- Job: holds the drive nut's bearings at the front wall of a tiller autopilot, and carries the parts that guide and seal its 12 mm rod.
- Datum: its rear face; distances run forward.
- Bearings: two, 30 mm outside and 7 mm wide each, stacked from the datum. A turning head 20.5 mm across follows, up to 19.5 mm.
- Plate behind: a recess 45 mm across and 4 mm deep, with a 27 mm hole. A 3 mm dowel stands 2 mm out of it, 18.5 mm off the axis.
- Case wall: from 4 to 11 mm, bore 40.05 mm; the joint must keep water out.
- Collar: M39 × 1, from 11 to 22 mm.
- Cap: M20 × 1, shoulder at 39 mm, threaded spigot 12 mm long. Its bush, 16 mm outside, reaches back to 24 mm and must not work out rearward.
- Load: 560 N along the rod, both ways. Salt spray.
- Yearly need: 300.

Everything here shares one axis, so I turn both threads, the barrel and the flange in one chucking, and the bearing seat from the other end. 6061 is light and is painted outside, with the fits masked.

The flange is 4.05 mm thick and fills the plate's recess, and the plate clamps it to the wall. The recess is 4 mm deep; a flange of 4 mm, made a few hundredths thin, would stay loose in it. I hold the thickness within 0.02 mm, and ask the plate's designer to hold the recess's depth as closely: the flange then stands 0.01 to 0.09 mm proud and is clamped. Across, it is 0.03 mm smaller than the recess: a press fit there would squeeze the bearing seat inside it. A shallow 3.1 mm hole for the dowel stops it turning.

The bearing seat is 30 mm by 14 mm, and its shoulder narrows to 27 mm. A forward pull of 560 N on that ring makes about 4 MPa. The head then has a 22 mm room. Ahead of it, a 2 mm web with a 13 mm hole passes the rod and stops the bush.

In the wall's bore, a groove 37.7 mm across squeezes a 1.5 mm O-ring by about a fifth.

CAD program (build123d, mm):

```python
"""Nose."""

import math
from build123d import *

PAD_X = 157
LEAD_IN = 0.5
NOSE_X, NOSE_END, NOSE_D, NOSE_TAPER = 153, 192, 28, 2.5
BARREL_D, BARREL_END, NOSE_FLANGE_D = 40, 175, 45
NOSE_SEAL_X, NOSE_SEAL_W, NOSE_SEAL_D = 159.5, 2.1, 37.7  # for a 37 x 1.5 O-ring
NOSE_RELIEF_D, NOSE_ROOM_D, NOSE_ROOM_END = 27, 22, 174.5
NOSE_FIT, NOSE_PIN_R = 0.03, 18.5  # the flange slips into the gear plate, which clamps it to the wall; a dowel keeps it from turning
NOSE_PROUD = 0.05  # the flange is so much thicker than the plate's recess is deep; hold each within 0.02
DOWEL_D = 3
DOWEL_L = 6
NOSE_WEB_T, NOSE_WEB_HOLE, NOSE_TAP = 2, 13, 14  # the web keeps the guide bush in
COLLAR_THREAD, COLLAR_PITCH, COLLAR_RELIEF_X = 39, 1, 163.5
CAP_THREAD = 20
CAP_PITCH = 1
BEARING_D = 30
BEARING_W = 7
GEAR_PLATE_T = 8
GEAR_PLATE_X = PAD_X - GEAR_PLATE_T


def half_section(*corners):
    """Half section of a piece turned about z; a corner is (diameter, z) or (diameter, z, chamfer)."""
    points = [Vector(c[0] / 2, 0, c[1]) for c in corners]
    outline = []
    for k, (corner, point) in enumerate(zip(corners, points)):
        neighbours = points[k - 1], points[(k + 1) % len(points)]
        outline += [point + (n - point).normalized() * corner[2] for n in neighbours] if len(corner) > 2 else [point]
    return Face(Wire.make_polygon(outline))


def drilled(d, depth, at=(0, 0, 0), along=(0, 0, 1), thread=0, thread_depth=0):
    """A blind hole with its drill point; a tapped one is at the thread's size for the thread's depth."""
    point = d / 2 / math.tan(math.radians(59))
    mouth = [(thread, 0), (thread, thread_depth), (d, thread_depth)] if thread else [(d, 0)]
    hole = Solid.revolve(half_section((0, 0), *mouth, (d, depth), (0, depth + point)), 360, Axis.Z)
    return Plane(at, z_dir=along) * hole


COLLAR_RELIEF_D, COLLAR_RELIEF_W = COLLAR_THREAD - 1.5 * COLLAR_PITCH, 2 * COLLAR_PITCH


def nose_blank():
    flange, seal, relief, barrel, room, end = (x - NOSE_X for x in (PAD_X + NOSE_PROUD, NOSE_SEAL_X, COLLAR_RELIEF_X, BARREL_END, NOSE_ROOM_END, NOSE_END))
    seat, core, web = 2 * BEARING_W, CAP_THREAD - CAP_PITCH, room + NOSE_WEB_T
    with BuildPart() as nose:
        revolve(half_section((BEARING_D, 0, LEAD_IN), (NOSE_FLANGE_D - NOSE_FIT, 0, LEAD_IN), (NOSE_FLANGE_D - NOSE_FIT, flange), (BARREL_D, flange),
                             (BARREL_D, seal), (NOSE_SEAL_D, seal), (NOSE_SEAL_D, seal + NOSE_SEAL_W), (BARREL_D, seal + NOSE_SEAL_W),
                             (BARREL_D, relief), (COLLAR_RELIEF_D, relief), (COLLAR_RELIEF_D, relief + COLLAR_RELIEF_W),
                             (COLLAR_THREAD, relief + COLLAR_RELIEF_W), (COLLAR_THREAD, barrel, 0.8), (NOSE_D, barrel), (NOSE_D, end, NOSE_TAPER),
                             (CAP_THREAD, end), (CAP_THREAD, end - NOSE_TAP), (core, end - NOSE_TAP), (core, web), (NOSE_WEB_HOLE, web), (NOSE_WEB_HOLE, room),
                             (NOSE_ROOM_D, room), (NOSE_ROOM_D, seat + LEAD_IN), (NOSE_RELIEF_D, seat + LEAD_IN), (NOSE_RELIEF_D, seat),
                             (BEARING_D, seat)), Axis.Z)
    return nose.part


NOSE_PIN_HOLE, NOSE_PIN_DEPTH = DOWEL_D + 0.1, GEAR_PLATE_X + DOWEL_L + 0.5 - NOSE_X

with BuildPart() as nose:
    add(nose_blank())
    add(drilled(NOSE_PIN_HOLE, NOSE_PIN_DEPTH, (0, NOSE_PIN_R, 0)), mode=Mode.SUBTRACT)

result = nose.part
```
